An air cylinder pushes two levers through this part, and a spring pushes it back. All lengths are in mm from its rear face, with the part at rest.
- Cylinder bore 25; stroke 8.0; the bore's floor is at 20.4 and has a 20 mm pocket for the spring.
- Rod bore 14 from 35.6 onward, with a lip seal at 36.8 to 39.3 that the rod must enter unharmed.
- Rings to carry: lip seal 25 x 19 x 2.8; slit magnet 24 x 18 x 3, centred at 7.6; rubber stop 24 x 18 x 2, front face at 12.4.
- Spring: 19 outside, 15.8 inside, rear end at 13.2, 44 to 63 N.
- Cross pin 3 x 11.8 at 44.9. Two lever forks, 6.8 thick together and 6.6 wide, meet it from opposite sides and tilt 14 degrees.
- Nothing beyond 49.5.
- Air at up to 0.6 MPa: 295 N.
- 1,500 a year.

One piece does the work of piston and rod, so no joint can loosen. It is turned from 6061-T6 in one chucking, then slotted and cross-reamed. Hard anodising protects the head and rod where they slide.

The head is 24.8 mm in diameter, with one groove for the lip seal and one for the magnet. The rubber stop sits on an 18 mm core between a 24 mm flange and a 19 mm collar. It is stretched over the collar, which then keeps it in place and also seats the spring.

The rod is 13.9 mm and ends in a slender chamfer that opens the lip seal gently. A 7.2 mm slot takes both forks and runs 5.6 mm behind the pin, for their tilt. It leaves two cheeks 3.35 mm thick. The slot's edges on the rod's outside and both mouths of the pin's cross hole pass through the lip seal at assembly, and could cut it if they were sharp. So the slot's edges are rounded by 0.3 mm and the hole's mouths chamfered by as much. All are polished before the part is anodised, also where the end's chamfer crosses them.

The slot's floor has 0.4 mm corners, so that the rounding runs on without a break. The forks clear them: at full tilt they reach 3.3 / cos 14° + 6.95 x tan 14° = 5.13 mm behind the pin, 0.47 mm short of the floor. At rest the rounding reaches 0.3 mm under the seal's front end, but the seal's lips are at its rear and stay on the full rod.

The pin is pressed into 2.97 mm holes. Each cheek takes half the thrust, less than 150 N over about 2.3 mm of pin, or some 21 MPa.

CAD program (build123d, mm):

```python
"""Piston."""

from math import asin, cos, degrees, radians, tan
from build123d import *

lead_in = 0.3
edge_break = 0.3
finger_stroke = 7
pivot_x, pivot_z = 16, 64
arm = 14.5  # of each lever, from its pivot to the ball end that moves a gripper finger
fork_offset = 3.5  # the centre line of each lever's fork passes so far behind the lever's pivot
swing = degrees(asin(finger_stroke / 2 / arm))
piston_stroke = 2 * pivot_x * tan(radians(swing))
pin_z = pivot_z - piston_stroke / 2 - fork_offset / cos(radians(swing))
lever_t = 7
lever_slot_w = lever_t + 0.2
recess_depth = 3.5
ring_t = 1.2
cap_z = recess_depth + ring_t
cap_h = 6.8
piston_z = cap_z + cap_h
piston_d, flange_d, flange_end = 24.8, 24, 10.4
piston_groove_d = 19
piston_groove = (1.8, 4.95)
core_d = 18
magnet_groove = (6, 9.15)
bumper_t, spring_seat_d, spring_seat = 2, 19, 13.2
rod_d = 13.9
pin_press = 2.97
rod_pin = pin_z - piston_z
rod_end, rod_slot_floor, rod_chamfer = rod_pin + 3.3, rod_pin - 5.6, (0.5, 1.2)
slot_corner = 0.4  # at the slot's floor; the tilted forks stay 0.47 off the floor
drill_point = 118
UP = (Align.CENTER, Align.CENTER, Align.MIN)


def half_section(points):
    """Half of a turned section, from (diameter, z) corners."""
    with BuildSketch(Plane.XZ) as section:
        Polygon(*[(d / 2, z) for d, z in points], align=None)
    return section.sketch


def bored(steps, point=True, mouth=lead_in):
    """The room of a chamfered hole that runs down from z = 0 in (diameter, depth) steps."""
    first, (last, bottom) = steps[0][0], steps[-1]
    corners, top = [(0, 0), (first + 2 * mouth, 0)], mouth
    for d, depth in steps:
        corners += [(d, -top), (d, -depth)]
        top = depth
    corners.append((0, -bottom - point * last / 2 / tan(radians(drill_point / 2))))
    with BuildPart() as hole:
        revolve(half_section(corners), Axis.Z)
    return hole.part


def groove(outer, inner, span):
    return [(outer, span[0]), (inner, span[0]), (inner, span[1]), (outer, span[1])]


def cut_holes(hole, planes):
    """Takes the same hole out of the part that is being built, at each plane."""
    with Locations(*planes):
        add(hole, mode=Mode.SUBTRACT)


piston_outside = [
    (piston_d - 2 * edge_break, 0), (piston_d, edge_break), *groove(piston_d, piston_groove_d, piston_groove),
    (piston_d, magnet_groove[0]), (core_d, magnet_groove[0]), (core_d, magnet_groove[1]), (flange_d, magnet_groove[1]),
    (flange_d, flange_end), (core_d, flange_end), (core_d, flange_end + bumper_t), (spring_seat_d, flange_end + bumper_t),
    (spring_seat_d, spring_seat), (rod_d, spring_seat), (rod_d, rod_end)]
rod_tip = [  # what the end's chamfer takes off, with some room around it
    (rod_d + 2 * rod_chamfer[0], rod_end - 2 * rod_chamfer[1]), (rod_d + 2 * rod_chamfer[0], rod_end + rod_chamfer[1]),
    (rod_d - 4 * rod_chamfer[0], rod_end + rod_chamfer[1])]

with BuildPart() as piston:
    revolve(Rot(0, 0, 60) * half_section([(0, 0), *piston_outside, (0, rod_end)]), Axis.Z)  # turned so that the seam misses the slot
    with BuildSketch(Plane.YZ):
        with Locations((0, rod_slot_floor)):
            RectangleRounded(lever_slot_w, rod_d, slot_corner, align=(Align.CENTER, Align.MIN))
    extrude(amount=rod_d, both=True, mode=Mode.SUBTRACT)

    # The slot's edges on the rod's outside pass through the lip seal: rounded here, and polished before anodising
    fillet([e for e in piston.edges() if abs(e.center().X) > rod_d / 3 and rod_slot_floor - 0.01 < e.center().Z < rod_end - 0.01], edge_break)
    revolve(half_section(rod_tip), Axis.Z, mode=Mode.SUBTRACT)
    cut_holes(bored([(pin_press, rod_d / 2)], point=False), [Plane((0, s * rod_d / 2, rod_pin), z_dir=(0, s, 0)) for s in (1, -1)])

result = piston.part
```
